An arm that swaps wafers is raised 20 mm by an electric slide. The slide hangs below a 12 mm bed plate, and this part holds it there.

Datum: the arm's turning axis, with z = 0 on the bed's underside. The slide's back lies in the plane y 95. It is 64 wide and 70 high without its motor, which hangs free below. Its middle is at z −38, and it is held by two M4 screws, at x 27, z −63 and at x −27, z −13. The bed has an opening that ends at y 95, and behind it two counterbored holes for M5 at x ±15, y 104. A sheet deck just under the bed begins at y 120.

The slide can push with 110 N on the turning axis if the arm jams. The slide must stand square to the bed, since wafers pass with little room. 25 a year.

A plain upright plate does this, if its top edge is square to its face. It is milled from 6061 flat bar, 68 wide and 76 high, so the slide's whole back is supported with 2 to 3 mm to spare.

The thickness of 16 mm comes from the top edge, which takes two M5 threads. They stand 9 mm behind the front face and 7 in front of the back. The back is then at y 111, 9 mm clear of the deck.

If the arm jams, 110 N acts 111 mm from the rear top edge, about which the plate would tip. The screws hold at 7 mm: 110 × 111 / 7 = 1,740 N, or 870 N each, well within an M5's clamping force. A foot flange would lengthen that lever, but it isn't needed. The slide's two M4 threads are 8 mm deep and don't break through.

The model, in OpenSCAD:

```openscad
// Exchange hanger. Heights are taken from the floor: the bed's underside, z = 0 in the brief, lies at DECK_Z.

$fn = 96;
eps = 0.01;

PITCH_M4 = 0.7;
PITCH_M5 = 0.8;
SLIDE_EXTRA = 50;
DECK_Z = 850;
EXCHANGE_LIFT = 20;

EXCHANGE_SLIDE = [0, 95, 812];
face = EXCHANGE_SLIDE.y;

// length of the screw, less its grip, and three turns of thread to spare
function depth(length, grip, pitch) = length - grip + 3 * pitch;

// Tapped hole that goes down from the origin.
module tap(d, depth) {
    translate([0, 0, -depth])
        cylinder(d = d, h = depth + eps);
}

module hanger_screws() {
    for (x = [-15, 15])
        translate([x, face + 9, DECK_Z])
            tap(5, depth(16, 6, PITCH_M5));
}

// Two opposite corners of the slide's screw pattern.
module slide_screws(stroke) {
    for (side = [-1, 1])
        translate(EXCHANGE_SLIDE + side * [-27, 0, (stroke + SLIDE_EXTRA) / 2 - 10])
            rotate([90, 0, 0])
                tap(4, depth(12, 6, PITCH_M4));
}

module hanger() {
    difference() {
        translate([-34, face, 774])
            cube([68, 16, DECK_Z - 774]);
        hanger_screws();
        slide_screws(EXCHANGE_LIFT);
    }
}

hanger();
```
